In a steam humidifier, the fan and steam outlet form a module at the top of the cabinet. This piece joins that module to the back panel. Datum: the wall, the centre line and the cabinet's bottom edge.

- Back panel: front face 1.2 mm from the wall, side flanges 259.2 mm apart inside. M4 studs come forwards 112 mm each side at height 478. M4 screws enter through the flanges at height 404, 11 mm from the wall.
- Fan carrier: 255.5 mm wide outside, with M3 threads in its sides 103 mm from the wall at heights 427 and 477. Each side also has a 40 mm hole on the fan's axis, 128 mm from the wall at height 452, which must stay uncovered.
- A matching front housing begins 128.2 mm from the wall.
- An air switch sits on the back, 50 mm left, on M4 fixings at heights 406 and 474.
- Load: about 60 N of module and cover weight, and a 60 N hand push on the cabinet.
- Damp air. 1,500 a year.

Two bends make a channel that nests between its neighbours: 258.6 mm wide, with 0.3 mm of play to the back panel and to the carrier on each side. It is laser cut from 1.21 mm galvanised steel, whose zinc protects the faces from damp without paint.

The sides are 103 mm high and run 127 mm forwards, stopping 0.4 mm short of the front housing. As plates on edge they carry the module's weight easily: 60 N × 150 mm over 4,280 mm³ is about 2 MPa.

Holes of 5.4 mm near the rear take clinch nuts for the side screws, which are then driven from outside. Smaller holes take the air switch's studs. Each front edge has a half-round notch of 20 mm radius.

The hand push is the doubt. The open channel can rack, and I estimate that it might yield from as little as 40 N. That needs a test.

The part in CadQuery (millimetres):

```python
"""Rear shell."""

import cadquery as cq

SIDES = (-1, 1)

T = 1.21
R = 1.6
BEND = R + T
SEAM = 0.2
NEST = 0.3
CLEAR = {3: 3.4, 4: 4.5}
CLINCH = {3: (4.2, 6.3, 1.5), 4: (5.4, 7.9, 2)}  # shank, body, height
WIDTH = 267
COVER_X = WIDTH / 2
BACK_X = COVER_X - T - 1.5
TOP = 497
INNER_X = BACK_X - T
SIDE_SCREWS = [(-11, 404)]  # (y, z), on both sides
SHELL_STUDS = [(s * 112, 478) for s in SIDES]  # (x, z)
FAN_Y = -128
FAN_Z = 452
SHELL_X = INNER_X - NEST
SHELL_BOTTOM = 383
NOTCH_D = 40
SHELL_SCREWS = [(FAN_Y + 25, FAN_Z + dz) for dz in (-25, 25)]  # (y, z), on both sides
SWITCH_X = -50
SWITCH_Z = 440
SWITCH_PITCH = 68
SWITCH_STUDS = [(SWITCH_X, SWITCH_Z + s * SWITCH_PITCH / 2) for s in SIDES]  # (x, z)


def block(x, y, r):
    """A block from the open front to y, with its two rear corners rounded."""
    return (
        cq.Workplane("XY", origin=(0, end, bottom))
        .rect(2 * x, y - end, centered=(True, False))
        .extrude(TOP - 8 - bottom)
        .edges("|Z and >Y")
        .fillet(r)
    )


def pins(plane, points, d, reach):
    return cq.Workplane(plane).pushPoints(points).circle(d / 2).extrude(reach, both=True)


x, end = SHELL_X, FAN_Y + SEAM
bottom = SHELL_BOTTOM + BEND

result = (
    block(x, -T, BEND)
    .cut(block(x - T, -2 * T, R))
    .cut(pins("YZ", [(FAN_Y, FAN_Z)], NOTCH_D, COVER_X))
    .cut(pins("YZ", SHELL_SCREWS, CLEAR[3], COVER_X))
    .cut(pins("YZ", SIDE_SCREWS, CLINCH[4][0], COVER_X))
    .cut(pins("XZ", SHELL_STUDS, CLEAR[4], 4))
    .cut(pins("XZ", SWITCH_STUDS, 4, 4))
)
```
